At the front of each rubber track a free-turning wheel leads the track round, at about 25 rpm. It runs directly on the track's steel core bars, between guide horns that stand 30 mm apart and 23 mm high. From the wheel's centre, sliding blocks stand 49.5 mm to either side and a crosspiece lies 170 mm behind. Beam plates 65.5 mm above and below leave a slot 36 mm wide for the wheel. The fixed 30 mm axle carries two 30206 taper roller bearings, 62 mm outside, with cup backs 13.5 mm either side of the middle, and 65 x 12 mm seals beyond them. A stone in the track loads the wheel with 40 kN rearward; turning adds 5.8 kN sideways. Mud and grit are constant, and the bearings need fresh grease. Annual quantity: 300.

Steel bars roll on this rim in grit, so it needs a tread that hardens. I cast the wheel in 42CrMo4 and induction harden the rim; mild steel would stay too soft.

At 330 mm across it clears the crosspiece by 5 mm. The rim is 26 mm wide, 2 mm clear of each horn at its foot.

The web is 10 mm thick with six 72 mm holes, which save weight and let mud out. About 29 mm of web is left between holes. Even one such rib taking all 40 kN would see 138 MPa. A 30 degree cone joins web to hub and braces it against the sideways load.

The hub is 95 mm long, 2 mm short of the blocks at each end. Both cup seats are ground in line, with a shoulder for each cup and seal. A drilled passage through the cone takes an M6 grease nipple.

CAD program (build123d, mm):

```python
"""Idler. Its tread, which runs on the bare core bars, is induction hardened."""

import math
from build123d import *

IDLER_D = 330
BEARING_OD = 62
BEARING_SEAT = BEARING_OD - 0.03
SHOULDER_D = 54
SHAFT_SEAL, SEAL_AT, BORE_END, SLEEVE_END = (45, 65, 12), 20, 34, 36  # outward from the cup's shoulder
IDLER_RIM_W, IDLER_RIM_IN, IDLER_WEB, IDLER_HUB_D, IDLER_LAND = 26, 300, 10, 78, 16
IDLER_HOLES, IDLER_HOLE_D, IDLER_HOLE_R, IDLER_CONE, IDLER_CONE_L = 6, 72, 101, 30, 17
BLOCK_T = 15
BEAM_W = 140
SIDE_T = 5
BEAM_IN = BEAM_W - 2 * SIDE_T
BLOCK_IN = BEAM_IN / 2 - 0.5 - BLOCK_T
IDLER_SHOULDER = BLOCK_IN - SLEEVE_END
IDLER_HALF = IDLER_SHOULDER + BORE_END
TAP_DRILL = {5: 4.2, 6: 5, 8: 6.8, 10: 8.5, 12: 10.2}
DRAFT = math.tan(math.radians(2))


def half_section(outline, rounded=(), radius=4):
    """The face to revolve about z; the corners in rounded get the radius."""
    with BuildSketch(Plane.XZ) as section:
        Polygon(*[(d / 2, z) for d, z in outline], align=None)
        if rounded:
            fillet([v for v in section.vertices() if any(math.dist((2 * v.X, v.Y), corner) < 1e-6 for corner in rounded)], radius)
    return section.sketch


def both_ways(half):
    """An outline that is the same on both sides of z = 0, from its upper half."""
    return half + [(d, -z) for d, z in reversed(half)]


def revolved(outline):
    with BuildPart() as ring:
        revolve(half_section(outline), Axis.Z)
    return ring.part


def blind_hole(d, deep, core, drilled):
    """The room of a tapped or reamed blind hole, from z = 0 downward."""
    return revolved([(0, 0), (d, 0), (d, -deep), (core, -deep), (core, -drilled), (0, -drilled - 0.3 * core)])


def bearing_bore(shoulder):
    """One end of a bore, from its mouth. The seal and the cup are each pressed in to a shoulder."""
    seal_d, mouth, step = SHAFT_SEAL[1], shoulder + BORE_END, shoulder + SEAL_AT
    return [(seal_d + 2, mouth), (seal_d, mouth - 1), (seal_d, step), (BEARING_SEAT + 1, step), (BEARING_SEAT, step - 0.5), (BEARING_SEAT, shoulder), (SHOULDER_D, shoulder)]


def bore_room(shoulder):
    return half_section(both_ways([(0, shoulder + BORE_END), *bearing_bore(shoulder)]))


NIPPLE_TAP_DEEP = 8
IDLER_BOSS_D, IDLER_CONE_AT = IDLER_HUB_D + 6, IDLER_WEB / 2 + IDLER_CONE_L
IDLER_CONE_D = IDLER_BOSS_D + 2 * (IDLER_HALF - IDLER_LAND - IDLER_CONE_AT) * DRAFT
IDLER_FLARE = IDLER_CONE_L * math.tan(math.radians(IDLER_CONE))
IDLER_DISH = [(IDLER_BOSS_D, IDLER_HALF - IDLER_LAND), (IDLER_CONE_D, IDLER_CONE_AT), (IDLER_CONE_D + 2 * IDLER_FLARE, IDLER_WEB / 2),
              (IDLER_RIM_IN - 4, IDLER_WEB / 2), (IDLER_RIM_IN, IDLER_RIM_W / 2)]
IDLER_PORT = Plane(((IDLER_CONE_D + IDLER_FLARE) / 2, 0, IDLER_CONE_AT - IDLER_CONE_L / 2), z_dir=Vector(1, 0, 0).rotate(Axis.Y, -IDLER_CONE))
IDLER_PORT_DEEP = 26


def idler_hole():
    """A cast hole through the web, drafted both ways."""
    mouth = IDLER_HOLE_D + 2 * IDLER_WEB * DRAFT
    return revolved([(0, IDLER_WEB), (mouth, IDLER_WEB), (IDLER_HOLE_D, 0), (mouth, -IDLER_WEB), (0, -IDLER_WEB)])


half = [(0, IDLER_HALF), (IDLER_HUB_D - 2, IDLER_HALF), (IDLER_HUB_D, IDLER_HALF - 1), (IDLER_HUB_D, IDLER_HALF - IDLER_LAND), *IDLER_DISH,
        (IDLER_D - 4, IDLER_RIM_W / 2), (IDLER_D, IDLER_RIM_W / 2 - 2)]
with BuildPart() as idler:
    revolve(half_section(both_ways(half), both_ways(IDLER_DISH[2:4])), Axis.Z)
    with PolarLocations(IDLER_HOLE_R, IDLER_HOLES, 180 / IDLER_HOLES):
        add(idler_hole(), mode=Mode.SUBTRACT)
    revolve(bore_room(IDLER_SHOULDER), Axis.Z, mode=Mode.SUBTRACT)
    with Locations(IDLER_PORT):
        add(blind_hole(6, NIPPLE_TAP_DEEP, TAP_DRILL[6], IDLER_PORT_DEEP), mode=Mode.SUBTRACT)

result = idler.part
```
